Holds the coil that balances the load in a precision weighing cell, and hangs from its lever.

Datum: coil axis, underside of the lever's bridge; depths run down.

- Bridge: 1.5 mm sheet with a 5 mm hole on the axis, reached by an M3 screw and washer from above.
- Magnet: a core 26 mm across, with its top 5 mm down. The uppermost 7 mm of it is the pole. Round it is a pot with a 34 mm bore, whose floor is 21 mm down.
- Coil: 600 turns of 0.15 mm enamelled wire, level with the pole. About 55% of the winding's section is copper.
- It moves 0.4 mm up and down and must never rub.
- Force: up to 1.39 N downward. Heat: 0.36 W.
- Non-magnetic and light, insulated from the winding.
- Closed, dry space, 10 to 30 °C.
- Planned quantity: 4,000 a year.

Between core and pot there are 4 mm a side, and every bit that is not copper wastes field. The winding needs 600 × 0.0177 / 0.55 = 19.3 mm², which I give it as 2.4 × 8 mm. With 0.5 mm of air inside and outside, 0.6 mm is left for the former's wall.

Aluminium 6061 can be turned that thin, is non-magnetic and leads the coil's heat up to the lever. The wire's enamel and the varnish that bonds the winding insulate it. Bore, winding room and pilot are all turned, so that the coil runs true in its gap.

The winding lies from 5 to 13 mm down, over the whole 7 mm pole. A 1 mm flange holds it below. Above, the former closes to a 4 mm thick top, threaded for the screw, whose underside stays 1 mm over the core, more than the 0.4 mm travel.

The 4.97 mm pilot centres it in the bridge. It is 1.3 mm high, less than the sheet, so the washer clamps the bridge and not the pilot.

The model, in OpenSCAD:

```openscad
// Coil former. Its pilot centres it in the lever's bridge, and so in the air gap.
// Origin on the axis at its lower end, 14 mm below the bridge's underside; z runs up.
// bridge_z and coil_z are heights above the bench on which the balance stands.

$fn = 96;

bridge_z = 51;
former_bore = 27;
former_pilot = 5;
pilot_h = 1.3;
coil_id = 28.2;
coil_od = 33;
coil_z = 38;
coil_h = 8;

former_h = bridge_z - coil_z + 1;
former_top = 4;
pilot_r = former_pilot / 2 - 0.015;

bore = former_bore / 2;
groove = coil_id / 2;
rim = coil_od / 2;
ceiling = former_h - former_top;
top = former_h + pilot_h;

// A solid of revolution about z from (radius, z) points.
module turned(profile) {
    rotate_extrude() polygon(profile);
}

turned([
    [bore, 0], [rim, 0], [rim, 1], [groove, 1],
    [groove, 1 + coil_h], [rim, 1 + coil_h], [rim, former_h],
    [pilot_r, former_h], [pilot_r, top],
    [1.5, top], [1.5, ceiling], [bore, ceiling]
]);
```
